Spray and washing water must stay out of an outdoor robot's battery bay, whose removable flat door of 2 mm aluminium needs a seal against the end of a steel tub. The tub's end face is 452 x 225 mm, with an opening of 320 x 185 mm and 10 mm corners at its centre. From that centre, ten M4 screws pass through the joint: at heights of ±102.5 mm they stand 56.7 and 170 mm either side, and two more stand at ±170 mm at mid-height. The door is drawn down to 1.7 mm from the face. It is opened now and then for service, between 0 and 45 °C. Forty are needed a year.

I want one flat ring that the door's own screws hold in place, so that it can't slip or be put back crooked. With the door off it is loose, and has to be kept with the door. It is laser-cut from 3 mm sheet of soft closed-cell EPDM sponge, which stands weather and repeated opening. Forty a year don't repay a moulded profile.

Squeezed from 2 to 1.7 mm, a ring of solid rubber would give up 15 %. But solid EPDM with a modulus of about 3 N/mm² then pushes back with 0.45 N/mm², or 8 N per mm of ring. Over the 113 mm between screws that would bow a 50 mm wide strip of the door by about 1.5 mm, five times the squeeze. Such a ring would be pressed only near its screws, and could let water in between them. So I take soft closed-cell EPDM sponge, 3 mm thick. At 1.7 mm this gives up 43 % at about 0.08 N/mm², bows the door by less than 0.3 mm and keeps 1 mm of squeeze between screws. It pushes back with only about 160 N a screw, too little to stop an M4 screw tightened as usual. So the screws must be turned evenly, only until the door's outer face beside them stands 3.7 mm from the tub's, and held there with medium thread lock. Sponge takes a set in time, and the gap midway between screws is up to 2 mm, so a ring that no longer springs back to 2.3 mm is replaced.

The ring follows the opening exactly and is 18 mm wide, 356 x 221 mm outside, so it stays on the tub's face. The screw holes are 4.5 mm and lie 10 mm out from the opening. Between them and the opening there remains an unbroken land of 7.75 mm, and rubber surrounds every screw, so water from the door's edge can't reach the threads.

The part in CadQuery (millimetres):

```python
"""End gasket."""

import cadquery as cq

CLEAR = {2.2: 2.6, 2.5: 2.9, 3: 3.4, 4: 4.5, 4.2: 4.8, 5: 5.5, 6: 6.6, 8: 9, 10: 11, 12: 13.5}
RUBBER_T = 3  # soft closed-cell EPDM sponge, at its free thickness
END_WAY = (320, 185)
DOOR_RIM, DOOR_SCREW_OUT, DOOR_R = 18, 10, 10


def both(size):
    return -size, size


def rounded(length, width, thickness, radius):
    """A plate with rounded corners, standing on z = 0."""
    return cq.Workplane("XY").rect(length, width).extrude(thickness).edges("|Z").fillet(radius)


def door_holes(way, columns, sides=False):
    """Round a service opening."""
    x, y = way[0] / 2 + DOOR_SCREW_OUT, way[1] / 2 + DOOR_SCREW_OUT
    spots = [(x * (2 * k / (columns - 1) - 1), v) for k in range(columns) for v in both(y)]
    return spots + [(u, 0) for u in (both(x) if sides else ())]


result = (
    rounded(*(v + 2 * DOOR_RIM for v in END_WAY), RUBBER_T, DOOR_R)
    .faces(">Z")
    .workplane(origin=(0, 0, RUBBER_T))
    .pushPoints(door_holes(END_WAY, 4, sides=True))
    .hole(CLEAR[4])
    .cut(rounded(*END_WAY, RUBBER_T, DOOR_R))
)
```
